- Holds one live fixed contact of a 12 kV indoor disconnector off its earthed steel frame.
- Datum: the frame rail's face, on the post's axis. The rail is 4 mm thick, with a central hole for an M16 and holes for two M8, 30 mm either side along the rail.
- The contact's aluminium spacer, 82 mm across, sits 128 mm above the rail on four M8 screws in a 44 mm square.
- Worst load: 1.6 kN along the rail in a short circuit, 170 mm above it, so 270 Nm at the foot. It acts at the blades, 120 mm to one side of the post's axis, so it also twists the post with 190 Nm. The customer's bars add at most 62 Nm.
- Impulse 75 kV to earth; at least 240 mm of surface between contact and rail.
- A turning bushing passes 65 mm from the post's axis.
- Dry room, indoors.
- 6,000 a year.

The top inserts set the core and creepage sets the ribs. The core is 86 mm thick, as the four top inserts span 76 mm and need some 5 mm of resin outside them. At the foot 270 Nm gives about 4 MPa on the full circle, or 5 MPa once the insert holes are taken out. The twist adds about 1.5 MPa of shear. Filled epoxy breaks at some 70 MPa, so strength leaves plenty in hand.

The post is epoxy, cast by pressure gelation around seven brass inserts, since threads in the resin itself would be weak. One insert is M16 and takes the main pull. Two M8 beside it stop the post turning: 190 Nm over their 60 mm is 3.2 kN across each, well within an M8. Four M8 on top hold the contact. Each pocket has a 1 mm ridge that fills a waist in the insert and anchors it. Some 49 mm of resin remains between live and earthed inserts.

Seven round ribs, 110 mm across at 15 mm pitch, turn each pitch into 32 mm of surface. With the plain ends that makes about 250 mm. Their flanks lean just over 1 degree, so the mould halves can part sideways. The lowest rib runs into a solid collar around the base inserts.

CAD program (OpenSCAD, mm):

```openscad
// Post insulator.

$fn = 96;

RIB_R = 55;
POST_L = 128;
POST_BOSS = 3;
POST_RIBS = [23.5, 7, 15, 43, 4.4, 3];  // first, count, pitch, core, crest, root
TOP_INSERT = [14, 40];  // diameter, length
BASE_INSERT = [28, 40];
KEY_INSERT = [14, 30];
KEY_PITCH = 60;  // two M8 beside the M16 keep a post from turning
WAIST = 4.5;
WAIST_DEPTH = 1;
SCREW_SQUARE = 44;
EDGE_R = 1.5;
eps = 0.01;

function spoke(r, angle) = r * [cos(angle), sin(angle)];

function arc(centre, r, from, to, steps = 16) =
    [for (i = [0 : steps]) centre + spoke(r, from + (to - from) * i / steps)];

module ring(outside, bore, length) {
    difference() {
        cylinder(d = outside, h = length);
        translate([0, 0, -eps])
            cylinder(d = bore, h = length + 2 * eps);
    }
}

// Half section of a row of round ribs.
module ribs(first, count, pitch, core, crest, root) {
    rise = RIB_R - crest - core - root;
    flank = 90 - (acos((crest + root) / norm([pitch / 2, rise])) - atan2(rise, pitch / 2));
    for (k = [0 : count - 1])
        translate([0, first + k * pitch])
            polygon(concat(
                [[0, -pitch / 2]],
                arc([core + root, -pitch / 2], root, 180, 180 - flank),
                arc([RIB_R - crest, 0], crest, -flank, flank, 32),
                arc([core + root, pitch / 2], root, 180 + flank, 180),
                [[0, pitch / 2]]
            ));
}

// Knurled, with a waist that anchors it in the resin.
module insert_body(d, length) {
    difference() {
        translate([0, 0, -length])
            cylinder(d = d, h = length + eps);
        translate([0, 0, WAIST - length])
            ring(d + 1, d - 2 * WAIST_DEPTH, WAIST);
    }
}

module half_section() {
    first = POST_RIBS[0];
    core = POST_RIBS[3];
    polygon(concat(
        [[0, 0], [core, 0], [core, POST_BOSS]],
        arc([RIB_R - EDGE_R, POST_BOSS + EDGE_R], EDGE_R, -90, 0),
        [[RIB_R, first], [core, first]],
        arc([core - EDGE_R, POST_L - EDGE_R], EDGE_R, 0, 90),
        [[0, POST_L]]
    ));
    ribs(first, POST_RIBS[1], POST_RIBS[2], core, POST_RIBS[4], POST_RIBS[5]);
}

module post() {
    difference() {
        rotate_extrude($fn = 180)
            half_section();
        rotate([180, 0, 0])
            insert_body(BASE_INSERT[0], BASE_INSERT[1]);
        for (y = [-1, 1] * KEY_PITCH / 2)
            translate([0, y, 0])
                rotate([180, 0, 0])
                    insert_body(KEY_INSERT[0], KEY_INSERT[1]);
        for (x = [-1, 1] * SCREW_SQUARE / 2, y = [-1, 1] * SCREW_SQUARE / 2)
            translate([x, y, POST_L])
                insert_body(TOP_INSERT[0], TOP_INSERT[1]);
    }
}

post();
```
